One of two handed arms that hold a tilted control console to a vehicle's mast, 200 of this hand a year.

Datum: middle of the console's rear face. u runs sideways from the mast's centre plane toward this arm, v up the console, n out through its front. The console leans back 45°.

- Console: flat rear face at n = 0, with M5 bolts at u = 45, v = 10 and 66.
- Mast: a 48.3 mm tube, so its side touches the plane u = 24.15. It has M6 threads at (v, n) = (65.8, −54.4) and (78.5, −41.7).
- A cable passes between the arms at v = 34.
- Load: a 100 N push on the emergency stop in the console's front, at u = 42, v = −72, n = 84. It is almost in line with this arm's bolts, so this arm takes practically all of it.
- Indoors, in plain view.

Two flat faces at right angles need joining, so one folded angle does the job. It is laser cut from 3 mm DC01, bent once and powder coated. The opposite hand uses the same blank folded the other way.

The foot lies on the console's rear face. It is 32 mm wide and 76 mm long, with two 5.5 mm holes. The cheek stands against the side of the mast and tapers toward its two 6.6 mm holes, so no cross piece blocks the cable.

The push on the stop is 100 N, acting up to 196 mm from the mast screws: 19.6 N m. They are 18 mm apart, which makes about 1,100 N each, easily held by M6. The cheek takes that moment on edge, where sheet is stiff. Its free corners near the mast are rounded to 6 mm.

The part in build123d (millimetres):

```python
"""Right arm."""

import math
from build123d import *

CLEAR = {3: 3.4, 4: 4.5, 5: 5.5, 6: 6.6, 8: 9}  # ISO 273 medium
MAST_D = 48.3
CONSOLE = (264, 200, 64)
CONSOLE_Y, CONSOLE_Z, CONSOLE_TILT = 85, 904, 45  # middle of its back
ARM_T = 3
ARM_SPAN = (0, 76)
ARM_FOOT = 32
ARM_ROOT_Z = (890, 928)
ARM_SCREW_Z = (912, 930)
ARM_HOLES = (90, 56)
ARM_MID = sum(ARM_SPAN) / 2
X = Vector(1, 0, 0)


def tan(degrees):
    return math.tan(math.radians(degrees))


def polar(radius, degrees):
    return radius * math.cos(math.radians(degrees)), radius * math.sin(math.radians(degrees))


def grid(size, centre=(0, 0)):
    """The four corners of a hole pattern."""
    return [(centre[0] + i * size[0] / 2, centre[1] + j * size[1] / 2) for i in (-1, 1) for j in (-1, 1)]


def folded(points, t, r):
    """Section of a bent sheet: one face runs through the points, the metal lies to their left; r is the inner radius, or one for each bend."""
    line = [Vector(*p) for p in points]
    ways = [(b - a).normalized() for a, b in zip(line, line[1:])]
    lefts = [Vector(-w.Y, w.X) for w in (ways[0], *ways, ways[-1])]
    other = [p + (a + b) * (t / (1 + a.dot(b))) for p, a, b in zip(line, lefts, lefts[1:])]
    with BuildSketch(mode=Mode.PRIVATE) as section:
        with BuildLine():
            Polyline(*line, *other[::-1], close=True)
        make_face()
        for k, radius in enumerate(r if isinstance(r, list) else [r] * (len(line) - 2), 1):
            outer, inner = (line[k], other[k]) if ways[k - 1].cross(ways[k]).Z > 0 else (other[k], line[k])
            fillet(section.vertices().sort_by_distance(outer)[0], radius + t)
            fillet(section.vertices().sort_by_distance(inner)[0], radius)
    return section.sketch


def turned(points):
    """Half section (radius, z) of a round piece, ready to revolve about z."""
    with BuildSketch(Plane.XZ, mode=Mode.PRIVATE) as half:
        with BuildLine():
            Polyline(*points, close=True)
        make_face()
    return half.sketch


def drilled(places, d, depth, point=False):
    """Holes from each place down its z axis; with point, they end in a 140 degree cone."""
    with BuildPart(mode=Mode.PRIVATE) as tool:
        revolve(turned([(0, 0), (0, -depth - point * d / 2 * tan(20)), (d / 2, -depth), (d / 2, 0)]), Axis.Z)
    return [place * tool.part for place in places]


ON_CONSOLE = Plane((0, CONSOLE_Y, CONSOLE_Z), x_dir=-X, z_dir=(0, *polar(1, 90 - CONSOLE_TILT))).location
ARM_SPOTS = grid(ARM_HOLES, (0, ARM_MID))


def make_left_arm():
    """One of two angles beside the mast, in the console's coordinates."""
    low, high, *screws = [(ON_CONSOLE.inverse() * Pos(0, 0, z)).position for z in (*ARM_ROOT_Z, *ARM_SCREW_Z)]
    edge, neck, toe = 12, -4 * ARM_T, -MAST_D / 2 - ARM_FOOT
    cheek = [(ARM_SPAN[0], 0), (ARM_SPAN[0], neck), (low.Y - edge, low.Z - edge), (low.Y + edge / 2, low.Z - edge), (high.Y + edge, high.Z - edge / 2), (high.Y + edge, high.Z + edge),
             (ARM_SPAN[1], neck), (ARM_SPAN[1], 0)]
    with BuildPart() as arm:
        extrude(Plane.XZ * folded([(-MAST_D / 2, -CONSOLE_Y), (-MAST_D / 2, 0), (toe, 0)], ARM_T, ARM_T), CONSOLE[1], both=True)
        with BuildSketch(Plane.YZ) as side:
            Polygon(*cheek, align=None)
            fillet(side.vertices().filter_by_position(Axis.Y, -CONSOLE_Y, neck - 1), 6)
            with Locations(*[(p.Y, p.Z) for p in screws]):
                Circle(CLEAR[6] / 2, mode=Mode.SUBTRACT)
        extrude(amount=toe, mode=Mode.INTERSECT)
        add(drilled([Pos(x, y) for x, y in ARM_SPOTS if x < 0], CLEAR[5], ARM_T), mode=Mode.SUBTRACT)
    return arm.part


result = mirror(make_left_arm(), Plane.YZ)
```
